At the end of each drone arm, two motors sit back to back on two round tubes, one above the other and 68 mm apart. Each motor's seat is clamped round its tube and could turn on it. This part has to keep the two motors on one vertical axis while each lifts up to 118 N.

The datum is midway between the tubes, on the motor axis. Facing each other, the seats have clamp ears with flat sides, 18 mm apart. Each ear is crossed by two M4 bolts, 18 mm inboard and 16 mm outboard of the axis, and 11 mm above or below the datum. The ears start 6 mm from the datum, and the seats widen at 16.5 mm, which limits the height. Lengthwise there is 72 mm.

One goes on either side of every arm, so we need 800 a year. They live outdoors.

A flat plate across both seats does the job: its face lies on the sides of both ears, so neither seat can roll on its tube without the other. The existing clamp bolts pass through it and hold it, so it adds no screws.

I laser-cut it from 2 mm 7075 sheet, deburr and polish it, then have it clear anodised. Left bare, 7075 pits outdoors, above all where water creeps in between plate and ears. Anodising comes last, so that it covers the cut edges and the holes too; a layer of 0.01 mm narrows the holes by only about 0.01 mm. The four holes are 4.2 mm for M4 bolts, closer than a usual clearance hole. They also keep the two motors in line along the arm, to within the bolts' play.

At 50 x 32 mm, the plate reaches 16 mm above and below the datum and just clears the wider part of the seats. Between the bolts it narrows to a waist 12 mm high and 18 mm long, because there it only joins the two strips that bridge the ears. The shape is the same both ways round, so it can't be fitted wrongly.

The model, in CadQuery:

```python
"""Pod plate. One on each side of an arm's two seats: their clamp bolts pass through both, so that the two motors stand on one axis. The origin is the middle of the face that lies on the ears, 1 mm inboard of the motor axis; x runs along the arm, z away from the ears. Finish: polished, then clear anodised all over."""

import cadquery as cq

TUBE_PITCH = 68
LOCK_HOLE = 4.2
SEAT_SCREW_Z = -23
SEAT_SCREW_X = (-18, 16)
POD_PLATE_T, POD_PLATE_RIM, POD_PLATE_WAIST, POD_PLATE_CORNER = 2, (8, 5), (18, 12), 3  # the rim lies round the four bolts; length and height of the waist
QUARTERS = [(1, 1), (-1, 1), (-1, -1), (1, -1)]
POD_BOLTS = [(x * (SEAT_SCREW_X[1] - SEAT_SCREW_X[0]) / 2, y * (TUBE_PITCH / 2 + SEAT_SCREW_Z)) for x, y in QUARTERS]

length, height = (2 * (bolt + rim) for bolt, rim in zip(POD_BOLTS[0], POD_PLATE_RIM))
plate = (
    cq.Workplane("XY")
    .rect(length, height)
    .extrude(POD_PLATE_T)
    .pushPoints([(0, side * (POD_PLATE_WAIST[1] + height) / 2) for side in (-1, 1)])
    .rect(POD_PLATE_WAIST[0], height)
    .cutBlind(POD_PLATE_T)
    .edges("|Z")
    .fillet(POD_PLATE_CORNER)
    .pushPoints(POD_BOLTS)
    .circle(LOCK_HOLE / 2)
    .cutBlind(POD_PLATE_T)
)

result = plate
```
